A gantry's runway beam rests on its columns through bolted joints. Design the plate under the beam at each joint. We need 240 a year.

1. Datum: the column's centre; x across the runway, y along it toward the middle of the bay.
2. The beam above is a welded steel tube 200 mm wide, centred on x = 0. The plate is welded under it.
3. The column's head plate below is tapped M16 at x = ±122 and y = -120, 25 and 170 mm. Screws go in from above on 30 mm washers.
4. On site, one runway must shift up to 3 mm either way in x before it is tightened.
5. Cables rise at the datum into a 50 mm hole in the beam.
6. Loads are 5 kN down and 6 kN along y.
7. The joint must carry the frame's earth, and sit parallel to the rail on top of the beam.

Welding pulls the beam and its plates out of true, so this face has to be cut afterwards. I laser-cut the plate from 15 mm S235, weld it on, stress-relieve the runway and face the underside parallel to the rail's seat. That leaves 12 mm. The faced side stays bare, so it carries the earth.

The six holes are slots for M16, 17.5 mm wide, with 6 mm between their end centres across the runway. They give the 3 mm of shift each way.

The screws stand 22 mm outside the beam's wall. A 30 mm washer leaves 7 mm there, and still 4 mm with the runway fully shifted.

The plate is 290 mm wide and runs from y = -160 to 210 mm, which leaves 40 mm beyond the end screws. An 80 mm hole at the datum lets the cables through with room round the beam's 50 mm hole.

The part in CadQuery (millimetres):

```python
"""Sole plate."""

import cadquery as cq

HEAD_W = 290
HEAD_OUT = 160
HEAD_IN = 210
SOLE_T = 12
HEAD_BOLT_X, HEAD_BOLT_Y, HEAD_HOLE = 122, (-120, 25, 170), 80
GAUGE_SLOT = 6  # between the end centres of the slots, by which one runway is shifted in x before it is tightened
CLEARANCE = {4: 4.5, 5: 5.5, 6: 6.6, 8: 9, 10: 11, 12: 13.5, 16: 17.5}
SIDES = (-1, 1)

HEAD_BOLTS = [(i * HEAD_BOLT_X, y) for y in HEAD_BOLT_Y for i in SIDES]


def gauge_slots(bolts, size, thickness):
    return (
        cq.Workplane("XY")
        .pushPoints(bolts)
        .slot2D(GAUGE_SLOT + CLEARANCE[size], CLEARANCE[size])
        .extrude(-thickness)
    )


def head_outline(thickness):
    """Head and sole plates are faced after welding, and their faces stay bare, so that they carry the earth."""
    return (
        cq.Workplane("XY")
        .center(0, (HEAD_IN - HEAD_OUT) / 2)
        .rect(HEAD_W, HEAD_OUT + HEAD_IN)
        .extrude(-thickness)
        .edges("|Z")
        .fillet(6)
        .faces(">Z")
        .workplane(origin=(0, 0, 0))
        .hole(HEAD_HOLE)  # vent and cable way
    )


result = head_outline(SOLE_T).cut(gauge_slots(HEAD_BOLTS, 16, SOLE_T))
```
